Inside a robot's forearm a shaft must take drive from a belt pulley at the rear to a reducer at the front. Stations are along its axis, from the elbow.

The pulley has a 40 mm D-bore and sits from -160 to -140. A 6908 bearing (40 mm bore, 12 wide) follows, from -128 to -116. The reducer's input has a 40 mm D-bore that begins at 625 and is 37 mm deep. Both flats are 1 mm deep. Between them the shaft runs through a tunnel of 54 mm.

A second shaft, 25 mm thick, passes right through yours and turns at its own speed. It needs a needle bearing, 32 mm outside and 20 long, at the rear end. The reducer is 89 to 1 and gives 650 Nm at most, at 260°/s. 150 a year.

The torque is small: 650 / 89 = 7.3 Nm, plus losses. What shapes this part is the second shaft inside it and the speed, 260 / 360 x 60 x 89 = 3,860 rpm.

A tube answers both. I take precision tube of C45, 42 mm outside with a 28 mm bore. That leaves 1 mm a side to grind down to 40, and the inner shaft has 1.5 mm of room all round. Between bearing and reducer, about 750 mm, such a tube whirls near 10,000 rpm, well above its working speed. In shear it sees about 1 MPa.

It is 820 mm long, from -160 to 660, which leaves 2 mm at the bottom of the reducer's bore for length errors. The outside is ground to 40 k6 over its whole length, so bearing, pulley and reducer need no shoulders. Two flats, 22 and 37 mm long, carry the torque without keys. At the rear the bore opens to 32 mm, 20 mm deep, for the needle bearing; 4 mm of wall remain, or 3 mm under the flat.

The model, in build123d:

```python
"""A4 shaft."""

import math
from typing import NamedTuple
from build123d import *

class Shaft(NamedTuple):
    d: float
    start: float
    end: float
    flats: list  # (from, to)
    bore: float = 0
    seats: tuple = ()  # for needle bearings: diameter, depth at each end
    journal: float = 0  # length of a thinner end
    lands: tuple = ()  # (from, to) at k6 under gears and ball bearings, the rest at h6; without any, all is k6


def polar(r, angle, at=(0, 0)):
    return at[0] + r * math.cos(math.radians(angle)), at[1] + r * math.sin(math.radians(angle))


SHAFT_FLAT = 1
PRESS = 0.011
LIGHT_PRESS = 0.007
A4_SHAFT = Shaft(40, -160, 660, [(-160, -138), (623, 660)], 28, (32, 20, 0))
STEADY_X = 265  # middle of a ball bearing's land on the A6 shaft, a thinner shaft that the same code can draw; not used for this part
A6_SHAFT = Shaft(12, -226, 756, [(740, 756)], lands=((STEADY_X - 5, STEADY_X + 5), (730, 756)))
RUNNING, SPLINE, SPLINE_RELIEF = -0.01, (0.5, 22, 26), (9.6, 6)  # h6; module, teeth and length of the A6 shaft's push-on end; the hob's run-out
AXES = {"X": Vector(1, 0, 0), "Y": Vector(0, 1, 0), "Z": Vector(0, 0, 1)}
CUT = Mode.SUBTRACT


def point(axis, level, spot=(0, 0)):
    return Vector({"X": (level, *spot), "Y": (spot[0], level, spot[1]), "Z": (*spot, level)}[axis[-1]])


def across(axis, level):
    return {"X": Plane.YZ.offset(level), "Y": Plane.XZ.offset(-level), "Z": Plane.XY.offset(level)}[axis]


def outline(corners):
    """A sketch through corners (u, v) or (u, v, radius)."""
    if sum(a[0] * b[1] - a[1] * b[0] for a, b in zip(corners, [*corners[1:], corners[0]])) < 0:
        corners = corners[::-1]
    with BuildSketch(mode=Mode.PRIVATE) as s:
        Polygon(*[c[:2] for c in corners], align=None)
        for c in corners:
            if len(c) > 2:
                fillet(s.vertices().sort_by_distance((*c[:2], 0))[0], c[2])
    return s.sketch


def disc(d, *spots):
    with BuildSketch(mode=Mode.PRIVATE) as s, Locations(*(spots or [(0, 0)])):
        Circle(d / 2)
    return s.sketch


def rect(w, h, *spots, r=0, turn=0):
    with BuildSketch(mode=Mode.PRIVATE) as s, Locations(*(spots or [(0, 0)])):
        RectangleRounded(w, h, r, rotation=turn) if r else Rectangle(w, h, rotation=turn)
    return s.sketch


def between(us, vs, r=0):
    return rect(abs(us[1] - us[0]), abs(vs[1] - vs[0]), (sum(us) / 2, sum(vs) / 2), r=r)


def pad(axis, sketch, a, b, mode=Mode.ADD):
    """Extrudes a sketch along an axis from level a to level b."""
    return extrude(across(axis, min(a, b)) * sketch, amount=abs(b - a), dir=AXES[axis], mode=mode)


def turned(axis, profile, at=(0, 0), mode=Mode.ADD, ring=False):
    """Revolves (diameter, level[, radius]) corners about an axis; unless it is a ring, both ends close on the axis."""
    corners = [(c[0] / 2, *c[1:]) for c in profile] + ([] if ring else [(0, profile[-1][1]), (0, profile[0][1])])
    radial = AXES["Z" if axis != "Z" else "X"]
    plane = Plane(point(axis, 0, at), x_dir=radial, z_dir=radial.cross(AXES[axis]))
    return revolve(plane * outline(corners), Axis(plane.origin, AXES[axis]), mode=mode)


def stepped(steps):
    """The profile of (diameter, from, to) steps."""
    return [(d, level) for d, a, b in steps for level in (a, b)]


def led_in(profile, size=0.5, bore=False):
    """The profile with a lead-in chamfer at each end."""
    (d0, a), (d1, b) = profile[0], profile[-1]
    step, wide = math.copysign(size, b - a), 2 * size * (1 if bore else -1)
    return [(d0 + wide, a), (d0, a + step), *profile[1:-1], (d1, b - step), (d1 + wide, b)]


def involute(module, teeth, thinner, steps=4):
    """(radius, half the tooth's angle) from root to tip, at a pressure angle of 20 degrees."""
    pitch = module * teeth / 2
    base = pitch * math.cos(math.radians(20))
    roll = lambda r: math.tan(a := math.acos(min(base / r, 1))) - a
    radii = [pitch + module * (2.25 * k / steps - 1.25) for k in range(steps + 1)]
    return [(r, math.degrees((math.pi * module / 2 - thinner) / (2 * pitch) + roll(pitch) - roll(r))) for r in radii]


def splined(play=0.0):
    module, teeth, _ = SPLINE
    flank = involute(module, teeth, -play, 2)
    return outline([polar(r + play, 360 * (k + 0.5) / teeth + s * a) for k in range(teeth) for s in (-1, 1) for r, a in flank[::-s]])


def shaft_steps(s):
    """The ground diameters, with their ends."""
    shoulder = s.end - s.journal
    ends = [s.start, *[x for land in s.lands or [(s.start, shoulder)] for x in land], shoulder]
    steps = [(s.d + (PRESS if k % 2 else RUNNING), a, b) for k, (a, b) in enumerate(zip(ends, ends[1:]))] + [(s.d - 2 * SHAFT_FLAT + LIGHT_PRESS, shoulder, s.end)]
    return [step for step in steps if step[2] > step[1]]


def shaft_outside(s):
    return led_in(stepped(shaft_steps(s)))


def shaft_inside(s):
    seat, rear, front = s.seats
    steps = [(seat - PRESS, s.start, s.start + rear), (s.bore, s.start + rear, s.end - front), (seat - PRESS, s.end - front, s.end)]
    return led_in(stepped([step for step in steps if step[2] > step[1]]), 0.5, True)


s = A4_SHAFT

with BuildPart() as p:
    turned("Z", shaft_outside(s))
    if s.bore:
        turned("Z", shaft_inside(s), mode=CUT)
    for start, end in s.flats:
        pad("Z", between((s.d / 2 - SHAFT_FLAT, s.d), (-s.d, s.d)), start, end, CUT)
    if s is A6_SHAFT:
        pad("Z", disc(2 * s.d) - splined(), s.start, s.start + SPLINE[2], CUT)
        pad("Z", disc(2 * s.d) - disc(SPLINE_RELIEF[0]), s.start + SPLINE[2], s.start + SPLINE[2] + SPLINE_RELIEF[1], CUT)

result = p.part
```
